- Upright shaft between a motor's reduction belt and the belt that pulls a carriage.
- Datum: the underside of the plate that carries its bearing housing; heights are upward.
- Bearings: two of 15 x 35 x 11 mm, from -8 to +3 and from -68 to -57, with a loose spacer between their inner rings. An M5 screw with a wide washer clamps the stack from below.
- Reduction pulley: bore 15, 17 mm wide, belt centre and set screw at 21.
- Drive pulley: bore 15, belt centre at 45, set screw at 59, hub top at 63.5.
- Loads: 540 N from the drive belt and 270 N from the reduction belt, at right angles; 5.2 N m; 600 rpm.
- Pulleys must come off for repair.
- 120 a year.

Both pulleys overhang the upper bearing, so bending there governs: 540 N x 47.5 mm and 270 N x 23.5 mm combine to 26.4 N m, or 80 MPa in 15 mm. C45 carries that well. It is turned in two set-ups and blackened.

A 20 mm collar from 3 to 12.5 mm does two jobs. It rests on the upper inner ring, and its top is the seat that puts the reduction pulley's belt at 21.

Below the collar the shaft is 15.01 mm, a light press in the bearings. Above it is 14.98 mm, so the pulleys slide off. Flats 8 mm long lie under both set screws.

The foot, threaded M5, ends 0.3 mm inside the lowest ring. The washer therefore clamps the rings and spacer against the collar and not the shaft's own end.

CAD program (FreeCAD, mm):

```python
"""Jack shaft."""

import FreeCAD as App
import Part
from FreeCAD import Vector

PITCH = {2: 0.4, 2.5: 0.45, 3: 0.5, 4: 0.7, 5: 0.8, 6: 1.0, 8: 1.25, 16: 2.0}  # ISO 261 coarse
LEAD_IN = 0.5

Y_BELT_W = 15
PULLEY_RIM = 2
DRIVE_HUB = 9
STAGE_PLANE = 21  # from the motor's face to the middle of its belt
B6202 = (15, 35, 11)
FLAT = 0.5  # depth of the flats under the set screws
SLIP = 0.02
JACK_PRESS = 0.01
END_TAP = (5, 10)
END_PLATE_Z = 852
Y_BELT_Z = 897
QUILL_L = 68
QUILL_SPIGOT_L = 3
JACK_COLLAR_D, JACK_COLLAR_TOP = 20, STAGE_PLANE - Y_BELT_W / 2 - 1
JACK_TOP = Y_BELT_Z + Y_BELT_W / 2 + PULLEY_RIM + DRIVE_HUB - END_PLATE_Z
JACK_FLATS, JACK_FLAT_L = [STAGE_PLANE, JACK_TOP - DRIVE_HUB / 2], 8
END_PLAY = 0.3  # a shaft ends this far inside its last ring, so that the washer clamps both inner rings on their spacer


def disc(d, z0, z1):
    return Part.makeCylinder(d / 2, z1 - z0, Vector(0, 0, z0))


def rim(part, d, z):
    """The round edge of that diameter at that height."""
    return [
        e for e in part.Edges
        if isinstance(e.Curve, Part.Circle)
        and abs(2 * e.Curve.Radius - d) < 0.01
        and abs(e.Curve.Center.z - z) < 0.01
    ]


def drill(point, d, depth):
    """A blind tapped hole, upwards from its mouth."""
    pitch = PITCH[d]
    thread = Part.makeCylinder(d / 2, depth, point)
    core = Part.makeCylinder((d - pitch) / 2, depth + 3 * pitch, point)
    return [thread, core]


def flats(d, places, length):
    return [Part.makeBox(d / 2 + FLAT, d, length, Vector(d / 2 - FLAT, -d / 2, z - length / 2)) for z in places]


foot = END_PLAY - QUILL_L
shaft = disc(B6202[0] + JACK_PRESS, foot, QUILL_SPIGOT_L)
shaft = shaft.fuse(disc(JACK_COLLAR_D, QUILL_SPIGOT_L, JACK_COLLAR_TOP))
shaft = shaft.fuse(disc(B6202[0] - SLIP, JACK_COLLAR_TOP, JACK_TOP)).removeSplitter()
shaft = shaft.makeChamfer(LEAD_IN, rim(shaft, B6202[0] + JACK_PRESS, foot) + rim(shaft, B6202[0] - SLIP, JACK_TOP))
for tool in flats(B6202[0], JACK_FLATS, JACK_FLAT_L) + drill(Vector(0, 0, foot), *END_TAP):
    shaft = shaft.cut(tool)

result = shaft.removeSplitter()
Part.show(result)
```
